**Joins a round stool seat to its column, and lets the seat come off by hand.**

- Datum: the seat's flat underside, a plywood board with a thin cloth below it.
- Four M6 threads in the board, on a 100 mm circle, 90° apart.
- Column: a steel tube, 21.3 mm outside, that enters from below by 30 mm and carries the weight on its end.
- An M6 × 20 wing screw, 28 mm across its wings, presses on the column's side against spinning and lifting. Players tighten it to 3 N·m.
- At the lowest setting the next tube's mouth is 70 mm below the datum. Fingers need room between.
- Load: 900 N, up to 100 mm off the column.
- Trouser legs and hands touch it.
- 50,000 a year, low cost.

One aluminium A380 die casting combines plate, socket, ribs and screw boss, and the volume pays for the die. Four arms, 118 mm across, reach the screws. Countersunk holes keep the heads flush.

Taken at the screws, the off-centre load presses one arm with 1,350 N and lifts the opposite one with 450 N. That bends the first arm at the hub by 1,350 N × 33.5 mm = 45 N·m. A 4 mm rib under each arm, about 24 mm deep there, takes that bending.

The socket is bored to 21.7 mm, 30 mm deep, with a 5 mm floor for the tube's end. The wing screw sits 25 mm down, between two ribs, so its wings turn 5 mm clear of the flange. Its boss gives about 12 mm of thread, two diameters, against hard tightening.

Pockets cored from above thin the flange centre and the boss. Walls have 1.5° of draft, except those of the flange pocket: they are drawn upright, and need the same 1.5° before the die is cut. The whole is 35 mm high, which leaves 35 mm for fingers.

Hands and trouser legs touch the lower edges of the arms and the edges of the ribs. Left sharp, these would scratch skin and snag cloth, so they are rounded to 1 mm. At their thinnest, beside the hub, the ribs are 2.7 mm thick at the edge, which leaves room for a radius on each side.

The part in CadQuery (millimetres):

```python
"""Seat mount."""

from math import cos, hypot, radians, sin, tan
import cadquery as cq

POST_D = 21.3
MOUNT_H = 35
MOUNT_SPAN = 118
FLANGE_T, ARM_W, ARM_TIP_R, ARM_BLEND_R = 6, 24, 4, 30
POCKET_R, POCKET_DEEP, POCKET_RIM = 30, 2.5, 3  # the flange is cored from above where the ribs are deep
HUB_D = 33
SOCKET_D, SOCKET_DEEP, SOCKET_LEAD = POST_D + 0.4, 30, 0.5  # takes the post
RIB_T, RIB_R, RIB_H, RIB_SLOPE = 4, 41.5, 26, 44
CLAMP_DOWN, PAD_ANGLE = 25, 45  # the wing screw, between two ribs
PAD_W, PAD_R, PAD_H, PAD_EDGE_R = 14, 23.5, 32, 2  # its boss, tapped two diameters deep
CORE_AT, CORE_L, CORE_W, CORE_DEEP = 17.5, 5, 7, 18  # lightens the boss from above
SCREWS, SCREW_R, SCREW_HOLE, SCREW_SINK = 4, 50, 6.6, 13.6  # one in each arm
DRAFT, CAST_R = 1.5, 1
M6 = 6


def polar(r, angle, z=0):
    return (r * cos(radians(angle)), r * sin(radians(angle)), z)


def radial(angle, r, z):
    """A plane at radius r that faces away from the column, with its x upright."""
    return cq.Plane(origin=polar(r, angle, z), xDir=(0, 0, 1), normal=polar(1, angle))


def turned(part, angle):
    return part.rotate((0, 0, 0), (0, 0, 1), angle)


def rounded_rect(length, width, r):
    return cq.Sketch().rect(length, width).vertices().fillet(r)


def flange_outline():
    s, a = MOUNT_SPAN / 2, ARM_W / 2
    cross = [
        (s, -a), (s, a), (a, a), (a, s), (-a, s), (-a, a),
        (-s, a), (-s, -a), (-a, -a), (-a, -s), (a, -s), (a, -a), (s, -a),
    ]
    return (
        cq.Sketch()
        .polygon(cross)
        .vertices(cq.selectors.BoxSelector((-a - 1, -a - 1, -1), (a + 1, a + 1, 1)))
        .fillet(ARM_BLEND_R)
        .reset()
        .vertices(">X or <X or >Y or <Y")
        .fillet(ARM_TIP_R)
        .reset()
    )


def pocket_outline():
    pitch = ARM_W + 2 * ARM_BLEND_R
    return (
        cq.Sketch()
        .push([cq.Location(cq.Vector(0, 0, 0), cq.Vector(0, 0, 1), 45)])
        .circle(POCKET_R)
        .reset()
        .rarray(pitch, pitch, 2, 2)
        .circle(ARM_BLEND_R + POCKET_RIM, mode="s")
        .reset()
        .vertices()
        .fillet(POCKET_RIM)
        .reset()
        .circle(SOCKET_D / 2, mode="s")
    )


def is_inner_corner(edge):
    """True where the hub, ribs and boss meet each other or the flange."""
    z = edge.Center().z
    reach = max(hypot(p.x, p.y) for p in (edge.startPoint(), edge.endPoint()))
    on_flange = abs(z + FLANGE_T) < 0.01 and reach < RIB_R + CAST_R
    on_hub = -FLANGE_T - RIB_H - 0.01 < z < -FLANGE_T and reach < HUB_D / 2 + 0.01
    return on_flange or on_hub


def mount_casting():
    """The mount without its socket and side hole."""
    rib_foot = RIB_R - RIB_H / tan(radians(RIB_SLOPE))
    rib_side = (
        cq.Workplane("XZ")
        .polyline([
            (-RIB_R, -FLANGE_T),
            (RIB_R, -FLANGE_T),
            (rib_foot, -FLANGE_T - RIB_H),
            (-rib_foot, -FLANGE_T - RIB_H),
        ])
        .close()
        .extrude(RIB_T, both=True)
    )
    rib = (
        cq.Workplane("XY", origin=(0, 0, -FLANGE_T))
        .rect(MOUNT_SPAN, RIB_T)
        .extrude(-RIB_H, taper=DRAFT)
        .intersect(rib_side)
        .edges("not (<Z or >Z)")  # the sloping ones, open to hands and trouser legs
        .fillet(CAST_R)
    )
    boss = (
        cq.Workplane("XY", origin=(PAD_R / 2, 0, -FLANGE_T))
        .placeSketch(rounded_rect(PAD_R, PAD_W, 2 * PAD_EDGE_R))
        .extrude(FLANGE_T - PAD_H, taper=DRAFT)
        .faces("<Z")
        .edges()
        .fillet(PAD_EDGE_R)
    )
    core = (
        cq.Workplane("XY", origin=(CORE_AT, 0, 0))
        .placeSketch(rounded_rect(CORE_L, CORE_W, 2 * CAST_R))
        .extrude(-CORE_DEEP, taper=DRAFT)
        .faces("<Z")
        .edges()
        .fillet(CAST_R)
    )
    hub_h = MOUNT_H - FLANGE_T
    hub = cq.Workplane(
        obj=cq.Solid.makeCone(
            HUB_D / 2 - hub_h * tan(radians(DRAFT)), HUB_D / 2, hub_h, cq.Vector(0, 0, -MOUNT_H)
        )
    )
    hub = hub.faces("<Z").edges().fillet(CAST_R)
    pocket = (
        cq.Workplane("XY")
        .placeSketch(pocket_outline())
        .extrude(-POCKET_DEEP)
        .faces("<Z")
        .edges()
        .fillet(CAST_R)
    )

    mount = (
        cq.Workplane("XY")
        .placeSketch(flange_outline())
        .extrude(-FLANGE_T, taper=DRAFT)
        .faces("<Z")
        .edges()
        .fillet(CAST_R)
        .union(turned(hub, PAD_ANGLE))
        .union(rib)
        .union(turned(rib, 90))
        .union(turned(boss, PAD_ANGLE))
    )
    mount = mount.edges().filter(is_inner_corner).fillet(CAST_R)
    mount = mount.cut(pocket).cut(turned(core, PAD_ANGLE))
    return (
        mount.copyWorkplane(cq.Workplane("YX", origin=(0, 0, -FLANGE_T)))
        .polarArray(SCREW_R, 0, 360, SCREWS)
        .cskHole(SCREW_HOLE, SCREW_SINK, 90)
    )


mount = (
    mount_casting()
    .copyWorkplane(cq.Workplane("YX", origin=(0, 0, -MOUNT_H)))
    .cskHole(SOCKET_D, SOCKET_D + 2 * SOCKET_LEAD, 90, SOCKET_DEEP)
    .copyWorkplane(cq.Workplane(radial(PAD_ANGLE, PAD_R, -CLAMP_DOWN)))
    .hole(M6, PAD_R)
)

result = mount
```
